Three 2 mm steel shafts lie in open slots in the side plate of a walking toy, and something has to keep them there. Design that piece. It lies flat on the side plate's outer face.

Take the datum on the table midway between the feet, with z up. The driven shaft turns at (0, 48.1) in a slot that opens upward. Two idlers turn at (±44, 22) in slots that run outward, 22.5° above level. All three shaft ends are bare when your piece goes on from the side. The side plate offers two 1.8 mm holes for 2.3 mm tapping screws at (±30.8, 39.3).

The driven shaft carries a module 0.5 gear on a worm below it, so its height matters. Landing and tooth force push it up with about 8 N on each side. Crank hubs turn 6 mm off the side plate, and a loose ring on the driven shaft 3 mm off it. A child fits it with a screwdriver. We need 40,000 a year.

The driven shaft is pushed toward the open end of its slot, so here it needs a closed hole. I make that 2.2 mm, 0.2 mm over the shaft, to limit how far the gear can lift off the worm.

The idlers only need their way out blocked. Slots 2.3 mm wide that open downward cross the side plate's outward slots, and no direction is left open to both. Open slots also make it easier to get the piece over three shafts at once.

Laser-cut plywood of 2.5 mm leaves 0.5 mm to the ring and runs against steel without bushes. The shape is an arch with a band 8.5 to 9 mm wide that links the three axes. It leaves 2.8 mm of wood above the driven shaft's hole and ends 3.5 mm below the idlers' axes.

The two screw holes are 2.35 mm, so the 2.3 mm screws locate the piece as dowels. Ordinary clearance holes would add their slack to the gear mesh.

CAD program (OpenSCAD, mm):

```openscad
/*
Keeper. Screwed over a side plate: it bears the drive shaft, and its slots cross those of the side plate and shut the idlers in.

Drawn flat from the brief's datum: y here is the brief's z, and the thickness runs along z.
*/

$fn = 96;

PLY = 2.5;  // basswood craft sheet
LEG_LEAN = 22.5;  // from upright
BACK_SLOPE = 24;  // from level
SLOT_REACH = 12;  // runs out past the edge of any plate
RUN_D = 2.3;  // width of the slots in which the idlers turn
IDLER_X = 44;
IDLER_Z = 22;
MOTOR_Z = 34.6;
MODULE = 0.5;
GEAR_TEETH = 44;
WORM_PITCH_D = 5;
DRIVE_Z = MOTOR_Z + (MODULE * GEAR_TEETH + WORM_PITCH_D) / 2;
AXES = [[0, DRIVE_Z], [IDLER_X, IDLER_Z], [-IDLER_X, IDLER_Z]];
SHOULDER_R = 8;
CROWN_R = 10;
SCREW_X = 30.8;
SCREW_Z = 39.3;
KEEPER_TOE = 56.6;  // where its outer edge would meet the floor
KEEPER_HEEL = 47.4;
KEEPER_TOP = 52;
KEEPER_CROWN_X = 13.5;
KEEPER_FOOT_Z = 18.5;
KEEPER_FOOT_R = 0.8;
KEEPER_BAND = 9;
KEEPER_INNER_R = 5;
KEEPER_BEARING_D = 2.2;  // closed round the drive shaft: under load the mesh opens 0.17 in all, and 1.5 teeth stay in contact
KEEPER_HOLE_D = 2.35;  // close on the two screws, which are its dowels

// The point at height z on a leg's edge.
function on_leg(x_at_floor, z) = [x_at_floor - z * tan(LEG_LEAN), z];

// Where a leg's edge meets the sloping back.
function shoulder(toe, crown_x, top) =
    let (lean = tan(LEG_LEAN), slope = tan(BACK_SLOPE))
    on_leg(toe, (top - (toe - crown_x) * slope) / (1 - lean * slope));

// The arc of radius r that rounds corner p, on the way from a to b.
function corner_arc(a, p, b, r) =
    let (
        u = (a - p) / norm(a - p),
        v = (b - p) / norm(b - p),
        half = acos(u * v) / 2,
        centre = p + (u + v) / norm(u + v) * r / sin(half),
        start = p + u * r / tan(half) - centre,
        from = atan2(start[1], start[0]),
        sweep = sign(cross(v, u)) * (180 - 2 * half),
        steps = ceil($fn * abs(sweep) / 360)
    )
    [for (i = [0:steps])
        let (angle = from + sweep * i / steps)
        centre + r * [cos(angle), sin(angle)]];

// A symmetric outline from its front half: [point, corner radius], from the crown round to the belly.
module arch_outline(half) {
    corners = concat(half, [
        for (i = [len(half) - 1:-1:0]) [[-half[i][0][0], half[i][0][1]], half[i][1]]
    ]);
    n = len(corners);
    polygon([
        for (i = [0:n - 1])
            each corner_arc(
                corners[(i + n - 1) % n][0],
                corners[i][0],
                corners[(i + 1) % n][0],
                corners[i][1]
            )
    ]);
}

// A shaft's slot: its round end lies about the origin, and it runs along +x.
module open_slot() {
    circle(d = RUN_D);
    translate([0, -RUN_D / 2]) square([SLOT_REACH, RUN_D]);
}

inner_top = KEEPER_TOP - KEEPER_BAND;
inner_crown = KEEPER_CROWN_X - KEEPER_BAND * tan(BACK_SLOPE / 2);

module keeper() {
    linear_extrude(PLY)
        difference() {
            arch_outline([
                [[KEEPER_CROWN_X, KEEPER_TOP], CROWN_R],
                [shoulder(KEEPER_TOE, KEEPER_CROWN_X, KEEPER_TOP), SHOULDER_R],
                [on_leg(KEEPER_TOE, KEEPER_FOOT_Z), KEEPER_FOOT_R],
                [on_leg(KEEPER_HEEL, KEEPER_FOOT_Z), KEEPER_FOOT_R],
                [shoulder(KEEPER_HEEL, inner_crown, inner_top), KEEPER_INNER_R],
                [[inner_crown, inner_top], KEEPER_INNER_R],
            ]);
            translate(AXES[0]) circle(d = KEEPER_BEARING_D);
            for (i = [1, 2])
                translate(AXES[i]) rotate(-90) open_slot();
            for (x = [-SCREW_X, SCREW_X])
                translate([x, SCREW_Z]) circle(d = KEEPER_HOLE_D);
        }
}

keeper();
```
